On a picking robot, this wheel turns one arm's shaft, driven by a 14-tooth HTD 5M pulley at 2.86 to 1. Make 300 a year. Measure z from the face that meets the shaft's 21 mm collar.
- Belt: 15 wide, its middle at z 9.5. The small pulley has no flanges, so this wheel alone guides the belt, with two loose rings, 66 outside, 58 bore, 1.5 thick.
- Shaft end: 12.02 diameter, 11 long, with a 4 x 4 x 10 key on the arm's side. A 21 mm washer, 2.5 thick, and an M5 cap screw draw the wheel on, and should not stand proud.
- Torque: 6 N m, reversing, without play.
- Stop: a fixed 10 mm buffer stands 22.5 above the shaft's axis and reaches to z 8.5. It must stop the arm 0.5 degrees beyond its upper end, 25 degrees above level, and stay clear down to 80 degrees below.

The ratio fixes 40 teeth. Toothed pulley bar in 6061-T6 already has them, so the blank is sawn off, turned and reamed in jaws bored to the tooth tips. Bar stock has no flanges, so each end is turned down to a 58.08 mm seat, on which a ring presses with 0.08 mm of interference. At 19 mm overall, 16 mm is left between the rings for the 15 mm belt.

The 12 mm bore presses onto the shaft and has a broached keyway; the press fit takes up the play a key alone would leave. A recess 22 mm across and 7.5 mm deep sinks washer and screw head flush.

The stop runs in a curved track milled 9 mm deep and 10.6 mm wide. One round end meets the buffer; the other stays 7.8 degrees clear. The track leaves a wall of only 1.2 mm under the ring's seat. The track's floor, 10 mm thick, starts 7.5 mm behind that seat and hardly backs it; I accept the wall because the seat is solid round the other 220 degrees, where the ring grips.

The part in build123d (millimetres):

```python
"""Belt wheel. z = 0 is the face on the shaft's collar; with the arm level, x points along it and y down, so that the buffer lies toward -y."""

import math
from build123d import *

ARM_RANGE = (-25, 80)
LEAD_IN = 0.4
SHAFT_END_D = 12
KEY_W = 4
KEY_RISE = 1.8
KEY_PRESS = 0.03
BUFFER_D = 10
STOP_R = 22.5
TRACK_PLAY, TRACK_DEPTH, TRACK_SPARE, STOP_OVERRUN = 0.3, 9, 7, 0.5  # one end of the track meets the buffer 0.5 degrees above the arm's range; the other end stays free
TRACK_ENDS = (-90 - ARM_RANGE[1] - TRACK_SPARE, -90 - ARM_RANGE[0] + STOP_OVERRUN - math.degrees(TRACK_PLAY / STOP_R))
BELT_PITCH = 5
BELT_LAND = 0.57
GROOVE_R = 1.56
TOOTH_BLEND = 0.53
WHEEL_TEETH = 40
WHEEL_W = 19
WHEEL_RECESS_D = 22
WHEEL_RECESS = 7.5
RIM_BORE = 58
RIM_T = 1.5
RIM_PRESS = 0.08
DOWN = (Align.CENTER, Align.CENTER, Align.MAX)


def polar(radius, angle):
    return radius * math.cos(math.radians(angle)), radius * math.sin(math.radians(angle))


def lead_in(d):
    """The chamfer at the mouth of a bore, at the current locations."""
    Cone(d / 2 - 0.1, d / 2 + LEAD_IN, LEAD_IN + 0.1, align=DOWN, mode=Mode.SUBTRACT)


def half_section(*points):
    """The half section of a turned piece, from (diameter, z) corners."""
    with BuildSketch(Plane.XZ) as section:
        Polygon(*[(d / 2, z) for d, z in points], align=None)
    return section.sketch


def level(z):
    """A face that looks up, at that height."""
    return Plane.XY.offset(z)


def underside(z):
    """A face that looks down, at that height; its y runs against the piece's."""
    return Plane((0, 0, z), x_dir=(1, 0, 0), z_dir=(0, 0, -1))


def keyed_bore():
    with BuildSketch() as bore:
        Circle(SHAFT_END_D / 2)
        Rectangle(SHAFT_END_D / 2 + KEY_RISE, KEY_W - KEY_PRESS, align=(Align.MIN, Align.CENTER))
    return bore.sketch


WHEEL_PROFILE = [(RIM_BORE + RIM_PRESS - 0.6, 0), (RIM_BORE + RIM_PRESS, 0.3), (RIM_BORE + RIM_PRESS, RIM_T)]  # one flange's seat; the other mirrors it


def htd_outline(place, teeth, radius):
    """A closed row of round HTD teeth or grooves; place(s, h) is the point s along the pitch line and h outside it."""
    blend = [(radius + TOOTH_BLEND * (1 - x), TOOTH_BLEND * (1 - y)) for x, y in (polar(1, a) for a in (0, 45, 90))]
    tooth = [*[(-s, depth) for s, depth in blend[::-1]], (0, TOOTH_BLEND + radius), *blend]
    rows = [[place(k * BELT_PITCH + s, -BELT_LAND - depth) for s, depth in tooth] for k in range(teeth)]
    arcs = [Edge.make_three_point_arc(*row[i:i + 3]) for row in rows for i in (0, 2, 4)]
    lands = [Edge.make_line(row[-1], after[0]) for row, after in zip(rows, rows[1:] + rows[:1])]
    return Face(Wire(arcs + lands))


def pulley_section(teeth):
    pitch_r = teeth * BELT_PITCH / (2 * math.pi)
    return htd_outline(lambda s, h: polar(pitch_r + h, math.degrees(s / pitch_r)), teeth, GROOVE_R)


with BuildPart() as wheel:
    revolve(half_section((0, 0), *WHEEL_PROFILE, *[(d, WHEEL_W - z) for d, z in WHEEL_PROFILE[::-1]], (0, WHEEL_W)), Axis.Z)
    with BuildSketch(level(RIM_T)):
        add(pulley_section(WHEEL_TEETH))
    extrude(amount=WHEEL_W - 2 * RIM_T)
    extrude(keyed_bore(), amount=WHEEL_W, mode=Mode.SUBTRACT)
    with BuildSketch():
        with BuildLine() as track:
            CenterArc((0, 0), STOP_R, TRACK_ENDS[0], TRACK_ENDS[1] - TRACK_ENDS[0])
        SlotArc(track.edge(), BUFFER_D + 2 * TRACK_PLAY)
    extrude(amount=TRACK_DEPTH, mode=Mode.SUBTRACT)
    with Locations(level(WHEEL_W)):
        Hole(WHEEL_RECESS_D / 2, WHEEL_RECESS)
        lead_in(WHEEL_RECESS_D)
    with Locations(underside(0)):
        lead_in(SHAFT_END_D)

result = wheel.part
```
